Two of these cushion the end stops of a robot's elbow linkage, one for each end of its travel, so 300 are needed a year. Each lies on a flat cast pad, 146 × 70 mm, on the back of the lower arm, and is struck by a fork with two prongs, each 34 mm wide and 72 mm apart inside, rounded to about 60 mm radius round the fork's pin; a rod eye of 52 mm radius and 60 mm width sits between the prongs. One degree past the working range the pin's axis is 80 mm from the pad, and contact should begin there. The drive can then press with 15,000 N m on a lever of 487 mm; this happens rarely, behind software limits and brakes, in oil mist.

Contact at 80 mm with a 60 mm fork radius leaves 20 mm for the rubber. I cut it by water jet from 20 mm NBR sheet of 70 Shore A, which stands oil and needs no mould.

At 140 × 64 mm it reaches the outer faces of both prongs, since 72 + 2 × 34 = 140 mm, and stays within the pad. The drive's push is 15,000 / 0.487 = 31 kN. A rounded prong first touches along a line and spreads as the rubber gives, so the final squeeze is to be tested.

Two shoulder screws hold it through 8.2 mm holes. The holes sit 16 mm either side of the middle, in the gap between the prongs. They are also 22 mm off the centre line, where the round rod eye has drawn back by about 5 mm. For heads on top of the sheet, that is not enough. Being 5.5 mm high, they would reach 25.5 mm above the pad, and at first contact the eye is 80 − 52 = 28 mm above it. At the heads' inner edges, 15.5 mm off the centre line, the eye has drawn back only 2.4 mm, so it would strike them once the rubber has given less than 5 mm. The prongs then bear on about 68 × 47 = 3,200 mm², where 31 kN makes 10 MPa, but NBR of 70 Shore A squeezed that far bears only about 2 MPa. So the heads are sunk in 14 mm bores, 10 mm deep, which are milled after the water jet has cut the rest. The screws have 10 mm shoulders, equal to the rubber left under the heads, so they keep it in place without crushing it.

The sunk heads reach 15.5 mm above the pad, and the eye would meet them only after 28 + 2.4 − 15.5 = 14.9 mm. By then the prongs have squeezed the rubber by 12 mm on average, to 0.4 of its thickness. With a shear modulus of about 1.8 MPa it bears 1.8 × (1 / 0.4² − 0.4) = 10.5 MPa there, on 68 × 64 = 4,350 mm². That is about 46 kN, against the drive's 31 kN. The sum is rough, so the squeeze test must show that the eye stays clear of the heads.

CAD program (CadQuery, mm):

```python
"""Arm damper."""

import cadquery as cq

SHOULDER_LENGTH, SHOULDER_HOLE = 10, 8.2
DAMPER = 20
HEAD_SINK = (14, DAMPER - SHOULDER_LENGTH)  # the screws' heads lie in it, out of the rod eye's reach

ARM_STOP_HALF = (70, 32)
ARM_DAMPER_HOLES = [(-16, -22), (16, -22)]

result = (
    cq.Workplane("XY")
    .box(2 * ARM_STOP_HALF[0], 2 * ARM_STOP_HALF[1], DAMPER, centered=(True, True, False))
    .edges("|Z")
    .fillet(6)
    .faces(">Z")
    .workplane(origin=(0, 0, DAMPER))
    .pushPoints(ARM_DAMPER_HOLES)
    .cboreHole(SHOULDER_HOLE, *HEAD_SINK)
)
```
